- Closes the opening in the front bumper of a floor robot, ahead of a depth camera with infrared lamps and line lasers. It must pass their light and look black from outside.
- Datum: the robot's vertical centre axis and the floor.
- Bumper wall: 2.6 mm thick, outer radius 175.0 mm at a height of 55 mm, shrinking by 0.7 mm over 65.5 mm upward.
- Opening: centred straight ahead at a height of 55 mm, 140 mm wide and 30 mm high, 8 mm corners, up to 0.3 mm larger on each side.
- Behind the wall, 4 mm stay free when the bumper is pressed. Lower than 38 mm above the floor, the wall carries other parts.
- Load: a thumb pushing inward with 50 N; knocks against furniture.
- Indoors, with dust and wet cleaning.
- 200,000 a year.

The window has to follow a curved wall, pass infrared and take knocks. Smoked polycarbonate does all three, and injection moulding gives the curve directly.

I make it a plug with a flange. The plug is 139.6 by 29.6 mm and 2.6 mm thick. It fills the opening to 0.1 mm below the bumper's face, so there is hardly a ledge for dirt and the bumper's edge meets furniture first. The flange, 1.25 mm thick, reaches about 1.8 mm behind the wall all round and is glued there, out of sight. It is a frame only, so the cameras look through a single thickness.

An inward push pulls on the glue. About 590 mm² of flange carry 50 N at 0.08 MPa on average, which is little for an adhesive. The gate sits on the flange's lower edge, where its mark is hidden.

The part in CadQuery (millimetres):

```python
"""Front window."""

import cadquery as cq

SKIN = 2.6  # outer shells
BUMPER_LOW = 22.5
BUMPER_TOP = 88
BUMPER_FOOT_R, BUMPER_TOP_R = 175.3, 174.6
FRONT_WINDOW = (140, 30, 55)  # width, height, middle


def bumper_layer(inner, outer):
    """What lies between two depths under the bumper's face."""
    return (
        cq.Workplane("XZ")
        .polyline([
            (BUMPER_FOOT_R - inner, BUMPER_LOW),
            (BUMPER_FOOT_R - outer, BUMPER_LOW),
            (BUMPER_TOP_R - outer, BUMPER_TOP),
            (BUMPER_TOP_R - inner, BUMPER_TOP),
        ])
        .close()
        .revolve(360, (0, 0, 0), (0, 1, 0))
    )


def front_window_block(grow=0):
    width, height, z = FRONT_WINDOW
    return (
        cq.Workplane("XZ", origin=(0, 180, z))
        .rect(width + 2 * grow, height + 2 * grow)
        .extrude(40)
        .edges("|Y")
        .fillet(8 + grow)
    )


pane = bumper_layer(SKIN + 0.1, 0.1).intersect(front_window_block(-0.2))
rim = bumper_layer(SKIN + 1.3, SKIN + 0.05).intersect(front_window_block(2).cut(front_window_block(-1.5)))

result = pane.union(rim)
```
